- This block joins a vacuum transfer arm to its flange and houses the front bush of the arm's sliding rod. Eight are needed a year.
- Datum: the flange's outer face, z = 0, on the arm's axis. The block is welded there; flange and tube are stainless steel.
- The bush is 37.08 mm outside, pressed in from z = 0 to 58, and kept by a DIN 472 clip, 37 x 1.5.
- A square tube, 50.8 mm outside with a 1.5 mm wall, is welded on at z = 90. A loose stop collar with a 51.1 mm square opening slides over it and must butt against the block.
- An M8 reed switch with 7 mm of thread screws in from one side at z = 68. It senses a magnet inside the rod.
- Vacuum inside, air outside; baked at 150 °C.
- The arm's weight puts about 70 N m on the flange joint.

The block must weld to stainless on both ends, hold vacuum and let a magnet's field through. Non-magnetic 304L does all three.

I start from 63.5 mm square bar, sawn 90 mm long. Round the 50.8 mm tube it leaves a ledge 6.35 mm wide, and the stop collar bears on that. With a sharp mouth it couldn't butt there: the collar clears the tube by only 0.15 mm a side, and the tube's outside weld, a fillet of about 2 mm, fills that corner. So I'm asking the collar's designer for a 3 mm chamfer all round its mouth, which clears the weld and still leaves the collar 3.2 mm of ledge to bear on. The lathe then makes the parts that need accuracy: a 37 mm through bore, which gives the bush 0.08 mm of press, and a 39 mm clip groove from z = 58.3 to 59.9, just behind the bush.

The switch hole is the delicate feature, because the bore behind it is under vacuum. The wall there is 13.25 mm, and a blind M8 hole 10 mm deep leaves about 3 mm of metal, or 1.2 mm under the tip of a plain drill. It takes the switch's 7 mm thread without breaking through.

Weight hardly matters: 70 N m on a section modulus of about 39,800 mm³ is under 2 MPa.

CAD program (FreeCAD, mm):

```python
"""Arm nose."""

import FreeCAD as App
import Part
from FreeCAD import Vector

TUBE_R = 4
CF160_T = 22
CIRCLIP_BORE, CIRCLIP_D, CIRCLIP_T = 37, 39, 1.5                                  # DIN 472

ARM_NOSE = 112
NOSE_W = 63.5
NOSE_BORE = CIRCLIP_BORE
ARM_BUSH_END = CF160_T + 58
ARM_GROOVE = (ARM_BUSH_END + 0.3, ARM_BUSH_END + CIRCLIP_T + 0.4)
HOME_Z = 90
HOME_DEPTH = 10
HOME_SWITCH = Vector(NOSE_W / 2, 0, HOME_Z)


def make_arm_nose():
    """Holds the rod's front bush. Here z = 0 is the flange's seal face; the brief's datum, its outer face, lies at z = 22."""
    length = ARM_NOSE - CF160_T
    block = Part.makeBox(NOSE_W, NOSE_W, length, Vector(-NOSE_W / 2, -NOSE_W / 2, CF160_T))
    corners = [e for e in block.Edges if e.BoundBox.ZLength > length / 2]
    block = block.makeFillet(TUBE_R, corners)

    bore = Part.makeCylinder(NOSE_BORE / 2, length, Vector(0, 0, CF160_T))
    groove = Part.makeCylinder(CIRCLIP_D / 2, ARM_GROOVE[1] - ARM_GROOVE[0], Vector(0, 0, ARM_GROOVE[0]))
    home = Part.makeCylinder(8 / 2, HOME_DEPTH, HOME_SWITCH, Vector(-1, 0, 0))
    return block.cut(bore).cut(groove).cut(home)


result = make_arm_nose()
Part.show(result)
```
